Instruments on a rover ride on a deck above its batteries. Datum: deck centre, underside; y rearward.

- M6 supports: (±175,±188), (-20,-14). Antenna mast, M6 from below: (0,22).
- 180 N of load plus 5 kg of instruments. The covers of live terminals end 4 mm below, at x ±105.5 and ±149.5, y 60. A 1 mm rubber liner, glued under the deck at x ±162, y 50 to 200, leaves 3 mm of that free.
- Receiver straps, M4 from above: x -134.75, 10.75 at y -169.5, -14.5. Computer strap: (±131.5, 114 and 142).
- Computer feet, 12 across, 3 high: (±44, 72 and 184); its case sits flat.
- 20 mm grommets: (-55,-8), (168,10). 22 mm stop button: (-162,10).
- A camera, 54 wide, looks forward at x -134, its 23 mm lens 24 below the underside. Its front face stands at y -207, with M3 threads 21 each side of the lens.
- Room: 420 x 450. People handle it. 25 a year.

One sheet carries all of it: 5052-H32, 3.04 mm, laser-cut to 380 x 406 mm with 15 mm corners, plus the camera's tab at the front edge. On the corner supports alone it would sag about 4 mm in the middle under 229 N, too close to the terminals. It therefore bolts to the middle support as well, which should keep the sag near 1 mm; that is to be tested.

The camera needs an upright face below the front edge. A 58 mm wide tab is bent down there instead of adding a bracket. Slots 3.5 mm wide and 6 mm deep beside it keep the bend from tearing the sheet. The camera sits behind the tab, with its lens through a 24 mm hole and screws from the front.

Strap holes are 5.4 mm for clinch nuts, so the straps come off from above. The computer's feet drop into 12.6 mm holes, which let the case lie flat and stop it sliding. The tab's lower corners are rounded to 3 mm for hands.

The part in CadQuery (millimetres):

```python
"""Deck."""

import cadquery as cq

TYRE_D = 254
AXLE_Z = TYRE_D / 2
CORNERS = {"front left": (1, -1), "rear left": (1, 1), "rear right": (-1, 1), "front right": (-1, -1)}
PLATE, THIN = 3.04, 1.52  # aluminium 5052 sheet: deck, straps
M3_CLEAR = 3.4
M6_CLEAR = 6.6
CLINCH_HOLE = 5.4
GROMMET_HOLE = 20
HAND_R = 3  # corners that a hand meets
RAIL_H = 50.8
CEILING_Z = AXLE_Z + RAIL_H / 2
TOP_Z = CEILING_Z + PLATE
POST_L = 106.5
MIDDLE_POST = (-20, -14)  # it keeps the loaded deck off the batteries
POSTS = [(sx * 175, sy * 188) for sx, sy in CORNERS.values()] + [MIDDLE_POST]
DECK_W, DECK_L, DECK_R = 380, 406, 15
DECK_UNDER = TOP_Z + POST_L
DECK_GROMMETS = [(-55, -8), (168, 10)]  # data leads; supply wires
DECK_BEND_R, RELIEF_W, RELIEF_L = 4, 3.5, 6
CAMERA_X, CAMERA_Z, CAMERA_TAB_W, CAMERA_TAB_Z, LENS_D, CAMERA_SCREW = -134, 238, 58, 218, 24, 21
CAMERA_Y = -DECK_L / 2 - DECK_BEND_R  # back of the deck's tab
MAST_AT = (0, 22)
RECEIVER_AT = (-62, -92)
RECEIVER_L = 172
RECEIVER_W = 124
STRAP_W = 25
STRAP_SCREW = 14
STRAP_PLAY = 0.75
STRAP_X = RECEIVER_L / 2 - STRAP_W / 2 - STRAP_PLAY
RECEIVER_LEG = RECEIVER_W / 2 + STRAP_PLAY + THIN / 2
COMPUTER_AT = (0, 128)
COMPUTER_L = 120
END_CAP_L = 56
COMPUTER_FEET = (88, 112)
FOOT_D = 12
FOOT_PLAY = 0.6
STRAP_SCREWS = 14
COMPUTER_LEG = COMPUTER_L / 2 + END_CAP_L + STRAP_PLAY + THIN / 2
STOP_AT = (-162, 10)  # on the deck, behind the receiver
STOP_HOLE = 22.3
RECEIVER_STRAP_HOLES = [(s * (RECEIVER_LEG + STRAP_SCREW), 0) for s in (1, -1)]
COMPUTER_STRAP_HOLES = [(sx * (COMPUTER_LEG + STRAP_SCREW), sy * STRAP_SCREWS) for sx, sy in CORNERS.values()]
DECK_SCREWS = [(RECEIVER_AT[0] + s * STRAP_X, RECEIVER_AT[1] + u) for s in (1, -1) for u, _ in RECEIVER_STRAP_HOLES] + [(COMPUTER_AT[0] + x, COMPUTER_AT[1] + y) for x, y in COMPUTER_STRAP_HOLES]


def deck_blank():
    """The deck's flat part, with the reliefs beside the camera's tab."""
    blank = cq.Workplane("XY").box(DECK_W, DECK_L, PLATE, centered=(True, True, False)).edges("|Z").fillet(DECK_R)
    reliefs = [(CAMERA_X + s * (CAMERA_TAB_W + RELIEF_W) / 2, -DECK_L / 2) for s in (1, -1)]
    blank = blank.cut(cq.Workplane("XY").pushPoints(reliefs).slot2D(2 * RELIEF_L, RELIEF_W, 90).extrude(PLATE))
    for places, d in ((POSTS + [MAST_AT], M6_CLEAR), (DECK_SCREWS, CLINCH_HOLE), (DECK_GROMMETS, GROMMET_HOLE), ([STOP_AT], STOP_HOLE)):
        blank = blank.cut(cq.Workplane("XY").pushPoints(places).circle(d / 2).extrude(PLATE))
    feet = cq.Workplane("XY", origin=(*COMPUTER_AT, 0)).rarray(*COMPUTER_FEET, 2, 2).circle((FOOT_D + FOOT_PLAY) / 2).extrude(PLATE)
    return blank.cut(feet)


camera_tab = (
    cq.Workplane("YZ", origin=(CAMERA_X, 0, 0))
    .moveTo(RELIEF_L - DECK_L / 2, 0)
    .lineTo(-DECK_L / 2, 0)
    .tangentArcPoint((CAMERA_Y, -DECK_BEND_R), relative=False)
    .lineTo(CAMERA_Y, CAMERA_TAB_Z - DECK_UNDER)
    .lineTo(CAMERA_Y - PLATE, CAMERA_TAB_Z - DECK_UNDER)
    .lineTo(CAMERA_Y - PLATE, -DECK_BEND_R)
    .tangentArcPoint((-DECK_L / 2, PLATE), relative=False)
    .lineTo(RELIEF_L - DECK_L / 2, PLATE)
    .close()
    .extrude(CAMERA_TAB_W / 2, both=True)
    .edges("|Y and <Z")
    .fillet(HAND_R)
)

camera_holes = (
    cq.Workplane("XZ", origin=(CAMERA_X, CAMERA_Y, CAMERA_Z - DECK_UNDER))
    .circle(LENS_D / 2)
    .pushPoints([(-CAMERA_SCREW, 0), (CAMERA_SCREW, 0)])
    .circle(M3_CLEAR / 2)
    .extrude(2 * PLATE, both=True)
)

result = deck_blank().union(camera_tab).cut(camera_holes)
```
